This is the endless track of a 0.77 kg indoor toy, two per robot, 100,000 a year.

It runs round two end wheels on fixed axles, 157 mm apart and 35 mm above the floor. There is no tensioner. The wheels measure 39.2 mm over 47 teeth and 26 mm across. Their tooth gaps are 1.2 mm deep, 1.77 mm wide at the mouth and 0.8 mm at the floor. The fitted path is about 448 mm long, measured 1.1 mm outside the wheels' tips, where the tooth pitch is 2.77 mm.

Between the wheels, 18 mm rollers press the track flat over 84 mm. Their centres are 14 mm above the floor, which leaves 5 mm for the track. The upper run passes over two small rollers, whose tops are 53.6 mm above the floor. They sit 3 to 7.3 mm outward of the track's centre line, each on a 3.8 mm peg that crosses this line 49 mm above the floor. Wheels and 18 mm rollers have a 4 mm gap on the centre line, and the rollers' hub in it is 7.4 mm across.

The track pulls up to 3.8 N before it slips on the floor, and about 10 N if it jams. It must grip hard floors and carpet, and stay on in turns.

With fixed axles, the track has to be its own spring. It is moulded in natural rubber of 70 Shore A, 5.4 mm shorter than its path. The band is 25.6 × 2 mm with a small outer spine, 54 mm² in all. At 1.2 % stretch and a modulus near 5.5 MPa it pulls 54 × 0.012 × 5.5 = 3.6 N. That keeps the slack side taut in normal driving; a jammed track may still jump.

The path holds 162 teeth. They are 1.0 mm high and 1.5 mm wide at the root, so they enter the wheels' gaps with play.

Every third tooth carries a cross bar outside and a guide lug inside, 54 of each. The lugs are 3.0 mm wide in the 4 mm gap and 3.2 mm high, which leaves 3.1 mm to the hub of an 18 mm roller. Over the upper rollers' pegs it leaves only 0.5 mm: the lugs' tips run 53.6 + 1.0 - 3.2 = 51.4 mm above the floor, and the pegs reach 50.9 mm. So the lugs can't be made higher. Bars of 1.2 mm with three 0.8 mm studs bite into carpet. Teeth, band, bar and stud add up to the 5 mm available.

The model, in CadQuery:

```python
"""Track. At its free length; x = 0 on its centre line."""

import math
import cadquery as cq

AXLE_Y = 78.5
AXLE_Z = 35.0
TRACK_W = 25.6
BAND, TOOTH_H, BAR_H, STUD_H = 2.0, 1.0, 1.2, 0.8
BARS, TEETH_PER_BAR, BAR_W, STUD_D, STUD_PITCH = 54, 3, 3.4, 2.2, 6.5
TOOTH_ROOT, TOOTH_TIP, TRACK_NEUTRAL = 1.5, 0.75, 1.1  # once stretched, track and wheels have one pitch on the band's neutral line, this far from its inner face
TRACK_GIVE = 1.0  # it is drawn as moulded, so far into each end wheel
LUG_L, LUG_W, LUG_H, SPINE_H = 4.2, 3.0, 3.2, 0.8
RAMP_Y, RAMP_R = 42.0, 50.0  # where the straight runs end, and how the stiff band bows from there
WHEEL_R = 19.6


def sin(degrees):
    return math.sin(math.radians(degrees))


def cos(degrees):
    return math.cos(math.radians(degrees))


def tan(degrees):
    return math.tan(math.radians(degrees))


def polar(r, degrees, about=(0, 0)):
    return (about[0] + r * cos(degrees), about[1] + r * sin(degrees))


TRACK_R, TRACK_TEETH = WHEEL_R + TRACK_NEUTRAL, BARS * TEETH_PER_BAR
GROUND_RUN_Z, TOP_RUN_Z = STUD_H + BAR_H + BAND, AXLE_Z + WHEEL_R  # of the band's inner face


def track_runs():
    """Round the band's neutral line from the top of the sprocket: each straight and the arc after it, as (start, normal, straight, centre, radius, turn)."""
    end, bow = TRACK_R - TRACK_GIVE, RAMP_R + TRACK_NEUTRAL
    top, ground = TOP_RUN_Z - RAMP_R, GROUND_RUN_Z + RAMP_R
    circles = [
        ((AXLE_Y, AXLE_Z), end),
        ((RAMP_Y, top), bow),
        ((-RAMP_Y, top), bow),
        ((-AXLE_Y, AXLE_Z), end),
        ((-RAMP_Y, ground), bow),
        ((RAMP_Y, ground), bow),
    ]
    pairs = list(zip(circles, circles[1:] + circles[:1]))
    normals = [
        math.degrees(math.atan2(b[1] - a[1], b[0] - a[0]) - math.acos((ra - rb) / math.dist(a, b)))
        for (a, ra), (b, rb) in pairs
    ]
    return [
        (polar(ra, n, a), n, math.sqrt(math.dist(a, b) ** 2 - (ra - rb) ** 2), b, rb, (following - n) % 360)
        for ((a, ra), (b, rb)), n, following in zip(pairs, normals, normals[1:] + normals[:1])
    ]


RUNS = track_runs()
TRACK_LENGTH = sum(straight + radius * math.radians(turn) for _, _, straight, _, radius, turn in RUNS)


def track_place(s, out=0.0):
    """The point s along the neutral line and out from the band's inner face, and the angle of its normal."""
    s, out = s % TRACK_LENGTH, out - TRACK_NEUTRAL
    for start, normal, straight, centre, radius, turn in RUNS:
        if s <= straight:
            return polar(out, normal, polar(s, normal + 90, start)), normal
        s -= straight
        if s <= radius * math.radians(turn) + 1e-9:
            angle = normal + math.degrees(s / radius)
            return polar(radius + out, angle, centre), angle
        s -= radius * math.radians(turn)


def track_loop(out, width):
    out -= TRACK_NEUTRAL
    start, normal = RUNS[0][:2]
    loop = cq.Workplane("YZ", origin=(-width / 2, 0, 0)).moveTo(*polar(out, normal, start))
    for _, normal, _, centre, radius, turn in RUNS:
        a, b, c = [polar(radius + out, normal + turn * f, centre) for f in (0, 0.5, 1)]
        loop = loop.lineTo(*a).threePointArc(b, c)
    return loop.close().extrude(width)


pitch = TRACK_LENGTH / TRACK_TEETH
flanks = ((-TOOTH_ROOT / 2, 0), (-TOOTH_TIP / 2, -TOOTH_H), (TOOTH_TIP / 2, -TOOTH_H), (TOOTH_ROOT / 2, 0))
teeth = [track_place(k * pitch + along, out)[0] for k in range(TRACK_TEETH) for along, out in flanks]

frames = []
for k in range(BARS):
    at, normal = track_place(k * TEETH_PER_BAR * pitch)
    frames.append(cq.Location(cq.Plane((0, *at), (1, 0, 0), (0, *polar(1, normal)))))

stud = cq.Solid.makeCone(
    (STUD_D - 0.8) / 2 + STUD_H * tan(25), (STUD_D - 0.8) / 2, STUD_H, cq.Vector(0, 0, BAND + BAR_H), cq.Vector(0, 0, 1)
)
studs = (
    cq.Workplane("XY")
    .pushPoints([(k * STUD_PITCH, 0) for k in (-1, 0, 1)])
    .eachpoint(lambda loc: stud.moved(loc), True)
)
bar = (
    cq.Workplane("YZ", origin=(-TRACK_W / 2, 0, 0))
    .polyline([
        (-BAR_W / 2 - 0.3, BAND - 0.5),
        (BAR_W / 2 + 0.3, BAND - 0.5),
        (BAR_W / 2 - 0.4, BAND + BAR_H),
        (-BAR_W / 2 + 0.4, BAND + BAR_H),
    ])
    .close()
    .extrude(TRACK_W)
    .union(studs)
)
lug = (
    cq.Workplane(cq.Plane((0, 0, 0.4), (1, 0, 0), (0, 0, -1)))
    .rect(LUG_W, LUG_L)
    .extrude(LUG_H + 0.4, taper=8)
)

inside = cq.Workplane("YZ", origin=(-TRACK_W / 2, 0, 0)).polyline(teeth).close().extrude(TRACK_W)
places = cq.Workplane("XY").pushPoints(frames)

result = (
    track_loop(BAND, TRACK_W)
    .union(track_loop(BAND + SPINE_H, LUG_W))
    .cut(inside)
    .union(places.eachpoint(lambda loc: bar.val().moved(loc), True))
    .union(places.eachpoint(lambda loc: lug.val().moved(loc), True))
)
```
